Design the long member of a flying manipulator's upper arm. It joins two aluminium collars and stands between shoulder and elbow.

- The collars are 24 mm outside, with spigots 20.7 mm across and 26 mm long. Their shoulders face each other 299.0 mm apart; about 0.2 mm of glue belongs at each.
- A 3 mm dowel crosses each spigot 17 mm from its shoulder. The two dowels are parallel, which keeps both joints in line. They lie along the belt's offset.
- A drive belt runs beside the arm, its centre 24.5 mm from the axis and its near edge at 18.5 mm. It pulls the ends together with 300 N, or 700 N at a servo stall.
- The arm's own load adds up to 4 N m of vertical bending.
- Mass: below 60 g, since it flies and swings.
- Bonding both ends mustn't trap air.
- 30 a year, dry use.

Belt pull beside the axis is the main load: 300 × 24.5 = 7.4 N m steady and 17 N m at a stall. A 24/21 mm tube fits the collars and has a section modulus of 562 mm³, so a stall gives 31 MPa of bending and 7 MPa of compression. Phenolic laminate would bear that at about 43 g; aluminium would weigh about 86 g.

Stiffness decides the material. At the laminate's 7 GPa or so the steady belt pull would bow the arm by some 1.7 mm and tilt its ends 2.7 degrees to each other, where a toothed belt's pulleys want about a quarter of a degree; the belt would pull on one edge and wear. So the tube is carbon fibre in epoxy, with at least 80 GPa along its length. That cuts both to about a tenth, 0.15 mm and 0.23 degrees, and weighs about 49 g. Most of its fibres run lengthwise, and some run round it so that the dowels don't split it. In the wet, carbon would corrode the aluminium collars; dry use spares them.

The tube is sawn to 298.6 mm, leaving 0.2 mm of glue at each end, so the saw cut needn't be exact. The dowel holes must be: they are reamed in a jig to 2.99 mm, 265.0 mm apart and parallel, with a carbide reamer, as carbon fibre soon blunts a steel one. Two more holes, 43 mm from the ends, lie beyond the spigots and let air out. They are turned 90 degrees, onto the neutral line of the belt's bending.

The part in FreeCAD (millimetres):

```python
"""Arm tube, of carbon fibre in epoxy with at least 80 GPa along its length."""

import math

import FreeCAD as App
import Part
from FreeCAD import Vector

CLOCK_GRIP, END_GAP = 0.01, 0.2  # the cross dowel is tight in the tube; a glue line at each end takes up the saw's scatter
UPPER_ARM = 395
EYE_NECK = 38
ARM_TUBE = dict(d=24, bore=21, neck=EYE_NECK, collar=10, spigot=26, shank=16, pin=3, pin_at=17,
                hollow=(12, 50))  # neck, shank and hollow belong to the eyes, the joint pieces held in the collars
ARM_VENT = 43  # from each end of the tube; the air leaves there while the ends are bonded


def tube(d, bore, length, holes=(), hole_d=0):
    piece = Part.makeCylinder(d / 2, length).cut(Part.makeCylinder(bore / 2, length))
    for z, heading in holes:
        angle = math.radians(heading)
        axis = Vector(math.cos(angle), math.sin(angle), 0)
        piece = piece.cut(Part.makeCylinder(hole_d / 2, 2 * d, Vector(0, 0, z) - axis * d, axis))
    return piece


def tube_length(link, centres):
    return centres - 2 * (link["neck"] + link["collar"] + END_GAP)


def tube_holes(link, centres, twist=0):
    return [(link["pin_at"] - END_GAP, 0), (tube_length(link, centres) - link["pin_at"] + END_GAP, twist)]


ARM_VENTS = [(z, 90) for z in (ARM_VENT, tube_length(ARM_TUBE, UPPER_ARM) - ARM_VENT)]
link = ARM_TUBE
centres = UPPER_ARM
twist = 0
more = ARM_VENTS

result = tube(link["d"], link["bore"], tube_length(link, centres), [*tube_holes(link, centres, twist), *more], link["pin"] - CLOCK_GRIP)
Part.show(result)
```
